Design the outer half of the first bone of a robot's middle finger. z = 0 is the knuckle pin; y points to the back of the finger.

The inner half ends at z = 19.5 with an oval face, 16.95 mm wide and 16.2 mm deep, and can be recessed to locate yours. It hands over two cords in 2 mm bores at y = 4.7 and -3.0. At z = 39 comes the next joint: a 3 mm pin, 16 mm long, that must stay fixed in your part. On it turns the next bone's tongue, 8 mm wide and rounded to 5.5 mm, from straight to 85°. The tongue's end is square on the back, and on the palm side the rounding runs out into a flat at 25° to the bone's length. Beside the tongue the next bone's shoulders stand 5.8 mm from the pin, and fall back by 20° on the palm side. The cords cross that joint at y = 4.4 and -3.3.

A glued cover lies on the back at y = 7.5, 17 mm wide. It reaches to z = 28.9 and ends in a half ellipse 14 mm long.

A stalled motor pulls the closing cord with 57 N. Quantity: 20 a year.

The joint end is a fork, since the next bone brings the tongue. Its slot is 8.5 mm, 0.25 mm of play a side. That leaves cheeks about 4 mm thick, and the pin presses on them with 57 / (2 × 3.75 × 3) = 2.5 MPa at stall.

The pin's hole is redrilled to 3.1 mm, snug on 3 mm. Countersinks of 4.2 mm take its ends, which are melted over, so the pin stays put and the tongue turns on it. The slot's floor is 5.8 mm behind the pin, 0.3 mm clear of the tongue's nose. It is square on the back to stop the opening, and slopes by 20° on the palm side to stop the closing. The cheeks are shaped like the tongue's end and reach 5.5 mm beyond the pin, 0.3 mm short of the next bone's shoulders.

At the other end a 45° cone, 1.2 mm high, centres the glued joint. A shallow flat takes the cover.

The piece is filament-printed in ABS, standing on the cone with the fork up. The two cord bores run straight through to the slot.

The part in build123d (millimetres):

```python
"""Middle proximal head."""

from collections import namedtuple
from functools import cache
from math import cos, pi, radians, sin, tan
from build123d import *

GAP = 0.3  # between printed faces that move past each other
SIDE_PLAY = 0.25  # each side of a tongue
GLUE = 0.1  # bond line in a socket
PIN_SNUG = 3.1
PIN_FREE = 3.2
PIN_HEAD = 4.2  # both ends of a pin are melted over into countersinks
CORD = 0.8
CORD_BORE = 2
GROOVE = 2.2
FULL = 2.3  # exponent of the oval sections
Hinge = namedtuple("Hinge", "width depth tongue nose arm pull angle facet")
Digit = namedtuple("Digit", "lengths hinges closed")
MIDDLE = Digit((39, 24.5, 28.5), (Hinge(18, 17, 8, 6, 5, 3.8, 85, 12), Hinge(16.5, 16, 8, 5.5, 4.4, 3.3, 85, 20), Hinge(15, 14.4, 7, 5, 3.9, 3, 80, 20)), 0)
THUMB = Digit((33, 30), (Hinge(21, 20, 10, 7, 5.6, 3.7, 75, 20), Hinge(20, 18.6, 10, 6.5, 5.4, 3.6, 80, 20)), 0.2)
NECK = 0.9  # a link is so much slimmer than the fork that holds it
GROOVE_FLOORS = {1: 0.45, -1: 0.7}  # behind the pin, as a share of the nose, for the opening and the closing cord
TIP_SHARE = 0.52  # of the last link
SPIGOT_LAND, SPIGOT_HEIGHT = 0.9, 1.2  # locates glued segments
COVER_SINK, COVER_SHARE = 1, 0.74  # a finger cover's seat under the link's back; how far along the link it reaches


def cord_level(hinge, side):
    return hinge.arm if side > 0 else -hinge.pull


def cord_mouths(hinge, side):
    """How far from the pin a cord leaves the tongue, and the fork."""
    reach, slope = hinge.nose + GAP, radians(hinge.facet)
    return GROOVE_FLOORS[side] * hinge.nose, reach + (side < 0) * (reach * tan(slope / 2) + hinge.pull) * tan(slope)


def block(x0, x1, y0, y1, z0, z1):
    return Solid.make_box(x1 - x0, y1 - y0, z1 - z0, Plane((x0, y0, z0)))


def rod(start, end, diameter):
    run = Vector(end) - Vector(start)
    return Solid.make_cylinder(diameter / 2, run.length, Plane(origin=start, z_dir=run))


def prism(plane, corners, length, radius=0):
    with BuildPart() as part:
        with BuildSketch(plane) as sketch:
            Polygon(*corners, align=None)
            if radius:
                fillet(sketch.vertices(), radius)
        extrude(amount=length)
    return part.part


def plan(corners, y0, y1, radius=0):
    """An outline in x and z, from y0 to y1."""
    return prism(Plane.XZ.offset(-y1), corners, y1 - y0, radius)


def profile(corners, x0, x1):
    """An outline in y and z, from x0 to x1."""
    return prism(Plane.YZ.offset(x0), corners, x1 - x0)


def turned(corners):
    """An outline in radius and z, revolved about z."""
    with BuildPart() as part:
        with BuildSketch(Plane.XZ):
            Polygon(*corners, align=None)
        revolve(axis=Axis.Z)
    return part.part


def oval(z, x0, x1, y0, y1, inset=0, full=FULL):
    """A section between an ellipse and a rounded rectangle."""
    a, b, points = (x1 - x0) / 2 - inset, (y1 - y0) / 2 - inset, []
    for k in range(20):
        c, s = cos(radians(18 * k + 81)), sin(radians(18 * k + 81))
        reach = (abs(c) ** full + abs(s) ** full) ** (-1 / full)
        points.append(((x0 + x1) / 2 + a * reach * c, (y0 + y1) / 2 + b * reach * s, z))
    return Wire([Edge.make_spline(points, periodic=True, parameters=list(range(21)))])


@cache
def skin(rows, inset=0):
    return Solid.make_loft([oval(*row, inset) for row in rows])


def nose_waste(radius, palm_slope, back_slope, x0, x1, back=11):
    """What is cut away round a nose. A slope of 90 leaves a square corner, 0 a full round."""
    p, b, far = radians(palm_slope), radians(back_slope), 16
    palm, top = (-radius * cos(p), radius * sin(p)), (radius * cos(b), radius * sin(b))
    run = (11.5 + palm[0]) / sin(p)
    palm_end, top_end = (palm[0] - run * sin(p), palm[1] - run * cos(p)), (top[0] + back * sin(b), top[1] - back * cos(b))
    middle = (b + pi - p) / 2
    with BuildPart() as part:
        with BuildSketch(Plane.YZ.offset(x0)):
            with BuildLine():
                ThreePointArc(top, (radius * cos(middle), radius * sin(middle)), palm)
                Polyline(palm, palm_end, (-far, palm_end[1]), (-far, far), (far, far), (far, top_end[1]), top_end, top)
            make_face()
        extrude(amount=x1 - x0)
    return part.part


def seat(hinge, x0, x1):
    """Room for the other link's nose: square on the back, where it stops the opening, and sloping on the palm side, where it stops the closing."""
    reach, slope, far = hinge.nose + GAP, radians(hinge.facet), 14
    knee = reach * tan(slope / 2)
    return profile([(far, -reach), (knee, -reach), (-far, -reach - (far + knee) * tan(slope)), (-far, far), (far, far)], x0, x1)


def cord_groove(hinge, roof):
    """The opening cord wraps a hub round the pin. The closing cord passes a flat on the hub, and lifts off it over a round lip as the joint closes; both travel alike within 0.5."""
    hub, flat, lip = hinge.arm - CORD / 2, CORD / 2 - hinge.pull, -CORD / 2 - hinge.pull
    back, floor = -cord_mouths(hinge, 1)[0], -cord_mouths(hinge, -1)[0]
    with BuildPart() as part:
        with BuildSketch(Plane.YZ):
            Polygon((-14, back), (roof, back), (roof, 10), (-14, 10), align=None)
            Circle(hub, mode=Mode.SUBTRACT)
            Rectangle(2 * hub, 10, align=(Align.CENTER, Align.MAX), mode=Mode.SUBTRACT)
            with BuildLine():
                Polyline((lip - 1, floor), (-14, floor), (-14, 10), (flat, 10), (flat, -1), (lip + CORD_BORE, floor - 1), (lip, floor - 1))
                RadiusArc((lip, floor - 1), (lip - 1, floor), -1)
            make_face()
        extrude(amount=GROOVE / 2, both=True)
    return part.part


def lead_ins(x0, x1, nose, size):
    """Chamfers on both sides of a nose."""
    return [plan([(x + side * 0.2, nose - size - 0.2), (x + side * 0.2, nose + 0.2), (x - side * (size + 0.2), nose + 0.2)], -14, 14) for x, side in ((x0, -1), (x1, 1))]


def fork_cuts(hinge):
    half, end = hinge.tongue / 2 + SIDE_PLAY, pin_length(hinge) / 2
    outline = [(PIN_SNUG / 2, end - (PIN_HEAD - PIN_SNUG) / 2), (PIN_HEAD / 2, end), (PIN_HEAD / 2, 12), (0, 12)]
    bore = turned([*outline, *[(r, -z) for r, z in reversed(outline)]])
    return [nose_waste(hinge.nose, 90 + hinge.facet - hinge.angle, 90, -12, 12), seat(hinge, -half, half), Rot(0, 90, 0) * bore]


def tongue_cuts(hinge, span=12, covered=False):
    """covered: a knuckle under a finger cover, round on its back and with an open groove."""
    half, slope = hinge.tongue / 2, 90 + hinge.facet - hinge.angle
    waste = nose_waste(hinge.nose, slope, 0, -half - 1, half + 1, hinge.nose + GAP) if covered else nose_waste(hinge.nose, slope, 90, -half - 1, half + 1)
    groove = cord_groove(hinge, 14 if covered else hinge.arm + CORD_BORE / 2 + 0.1)
    return [seat(hinge, half, span), seat(hinge, -span, -half), waste & block(-half, half, -20, 20, -20, 20), *lead_ins(-half, half, hinge.nose, 0.7), groove, rod((-half - 1, 0, 0), (half + 1, 0, 0), PIN_FREE)]


def reverse(cuts):
    """The same cuts for the near end of a link."""
    return [cut.mirror(Plane.XY) for cut in cuts]


def row(z, width, depth):
    return (z, -width / 2, width / 2, -depth / 2, depth / 2)


def tip_diameter(digit):
    return digit.hinges[-1].depth - 0.5


def seam_of(digit, k):
    """Where link k is glued: z, and the section there."""
    length = digit.lengths[k]
    if k == len(digit.lengths) - 1:
        return length * (1 - TIP_SHARE), tip_diameter(digit), tip_diameter(digit)
    near, far, neck = digit.hinges[k], digit.hinges[k + 1], NECK if k else 0
    return length / 2, (near.width - neck + far.width) / 2 - 0.3, (near.depth - neck + far.depth) / 2 - 0.3


def cover_seat(digit):
    return digit.hinges[0].depth / 2 - COVER_SINK


def cover_outline(digit, play=0):
    knuckle_hinge, end = digit.hinges[0], digit.lengths[0] * COVER_SHARE + play
    half = knuckle_hinge.width / 2 - 0.5 + play
    with BuildSketch(Plane.XZ.offset(-cover_seat(digit))) as sketch:
        with BuildLine():
            Polyline((half, end - 14), (half, -knuckle_hinge.nose - play), (-half, -knuckle_hinge.nose - play), (-half, end - 14))
            EllipticalCenterArc((0, end - 14), half, 14, start_angle=0, arc_size=180)
        make_face()
    return sketch.sketch


@cache
def whole_link(digit, k):
    """A link between two pins: the first has a fork at both ends, the second a tongue and a fork."""
    near, far, length, neck = digit.hinges[k], digit.hinges[k + 1], digit.lengths[k], NECK if k else 0
    start, end = -near.nose - 0.5, length + far.nose + 0.5
    with BuildPart() as part:
        add(skin((row(start, near.width - neck, near.depth - neck), row(length * 0.15, near.width - neck, near.depth - neck), row(*seam_of(digit, k)), row(length * 0.85, far.width, far.depth), row(end, far.width - 0.4, far.depth - 0.6))))
        for cut in reverse(tongue_cuts(near) if k else fork_cuts(near)):
            add(cut, mode=Mode.SUBTRACT)
        for cut in fork_cuts(far):
            add(Pos(0, 0, length) * cut, mode=Mode.SUBTRACT)
        if k == 0 and digit is not THUMB:
            extrude(cover_outline(digit, GLUE), amount=-5, mode=Mode.SUBTRACT)
    return part.part


def link_bore(digit, k, side):
    """From where to where a cord's bore runs in link k. The closing cord rides on the palm side of its bore."""
    level = lambda hinge: cord_level(hinge, side) + (side < 0) * (CORD_BORE - CORD) / 2
    near, last = digit.hinges[k], k == len(digit.lengths) - 1
    start = (0, level(near), cord_mouths(near, side)[0] - 0.3)
    if last:
        return start, (0, side * (near.arm - 1.2), seam_of(digit, k)[0])
    return start, (0, level(digit.hinges[k + 1]), digit.lengths[k])


def spigot(digit, k, play=0):
    """A 45 degree cone on the far segment of a link, which prints without support."""
    z, width, depth = seam_of(digit, k)
    back = min(depth / 2, cover_seat(digit)) if k == 0 and digit is not THUMB else depth / 2
    section, full = (-width / 2, width / 2, -depth / 2, back), 2 if k == len(digit.lengths) - 1 else FULL
    return Solid.make_loft([oval(z - SPIGOT_HEIGHT - play, *section, SPIGOT_LAND + SPIGOT_HEIGHT, full), oval(z, *section, SPIGOT_LAND - play, full)], ruled=True)


def pin_length(hinge):
    return 2 * int(hinge.width / 2)


digit = MIDDLE
k = 0
far = True

z = seam_of(digit, k)[0]
with BuildPart() as part:
    add(whole_link(digit, k))
    split(bisect_by=Plane.XY.offset(z), keep=Keep.TOP if far else Keep.BOTTOM)
    add(spigot(digit, k, 0 if far else GLUE), mode=Mode.ADD if far else Mode.SUBTRACT)
    for side in (-1, 1):
        add(rod(*link_bore(digit, k, side), CORD_BORE), mode=Mode.SUBTRACT)

result = part.part
```
